This hub joins a robot's head to its neck. The datum is its lower face, which rests on a gear hub 26 mm across. A 15 mm shaft enters 14 mm from below, with a flat 6.8 mm from the axis on the rear side that ends in a shoulder 7.5 mm up. The head's yoke, a 2 mm sheet with a 14.2 mm hole, lies 38 mm up and has holes for four M3 screws on a 30 mm circle, on the diagonals, and a 3 mm pin 15 mm to one side. A 10 mm cable tube runs up through the middle. Two 8 mm posts, 26 mm from the axis, 43 degrees to either side of the rear and ending 14 mm up, must stop the head's turn with up to 280 N. A 100 N push acts 82 mm up. Thirty a year.

All the main surfaces are round about one axis, so the hub is turned from aluminium 6061 and then drilled and tapped in a jig.

The body is 26 mm across, like the gear hub below. Its 15 mm bore takes the shaft over its full 14 mm, so the push on the head goes into the shaft and not into a screw. Above, the bore narrows to 10.3 mm for the cable tube.

At 5 mm an M4 set screw meets the shaft's flat. The flat's shoulder is just above the screw's tip and keeps the head from being lifted off. At 11 mm a 4 mm spring pin points to the rear, low enough for the posts to meet it, so a twist goes straight from hub to post.

The top flange, 38 mm across and 6 mm thick, has the M3 threads and the clocking pin. A 14 mm pilot, 1.8 mm high, centres the yoke without standing above its sheet.

The model, in OpenSCAD:

```openscad
// Yoke hub.

$fn = 96;
eps = 0.01;

NECK_STOP_PIN = [4, 20];
CLOCKING_PIN = [3, 10];
NECK_LINER = [10, 8, 81];
YOKE_HUB_BORE = NECK_LINER[0] + 0.3;
YOKE_HUB_FLANGE = [32, 38];
YOKE_PILOT = 14;
YOKE_SET = 5;
YOKE_STOP = 11;
YOKE_HUB_H = YOKE_HUB_FLANGE[1] + 1.8;

// Places evenly spaced on a bolt circle.
function ring(radius, count, start = 45) =
    [for (k = [0 : count - 1]) radius * [cos(start + 360 * k / count), sin(start + 360 * k / count)]];

YOKE_SCREWS = ring(15, 4);
YOKE_PIN = [-15, 0];

// The half section of a turned piece.
module section() {
    polygon([
        // outside, upward
        [26 / 2 - 0.5, 0],
        [26 / 2, 0.5],
        [26 / 2, YOKE_HUB_FLANGE[0]],
        [38 / 2 - 0.5, YOKE_HUB_FLANGE[0]],
        [38 / 2, YOKE_HUB_FLANGE[0] + 0.5],
        [38 / 2, YOKE_HUB_FLANGE[1]],
        [YOKE_PILOT / 2, YOKE_HUB_FLANGE[1]],
        [YOKE_PILOT / 2, YOKE_HUB_H - 0.3],
        [YOKE_PILOT / 2 - 0.3, YOKE_HUB_H],
        // bore, downward
        [YOKE_HUB_BORE / 2 + 0.6, YOKE_HUB_H],
        [YOKE_HUB_BORE / 2, YOKE_HUB_H - 0.6],
        [YOKE_HUB_BORE / 2, 17],
        [15 / 2, 14.5],
        [15 / 2, 0.5],
        [15 / 2 + 0.5, 0]
    ]);
}

module flange_hole(d, place) {
    translate([place[0], place[1], YOKE_HUB_FLANGE[0] - eps])
        cylinder(d = d, h = YOKE_HUB_FLANGE[1] - YOKE_HUB_FLANGE[0] + 2 * eps);
}

// A radial hole from the axis out through the back, which is +y.
module cross_hole(d, z) {
    translate([0, 0, z])
        rotate([-90, 0, 0])
            cylinder(d = d, h = 20);
}

difference() {
    rotate_extrude() section();

    for (place = YOKE_SCREWS) flange_hole(3, place);
    flange_hole(CLOCKING_PIN[0], YOKE_PIN);

    cross_hole(4, YOKE_SET);
    cross_hole(NECK_STOP_PIN[0], YOKE_STOP);
}
```
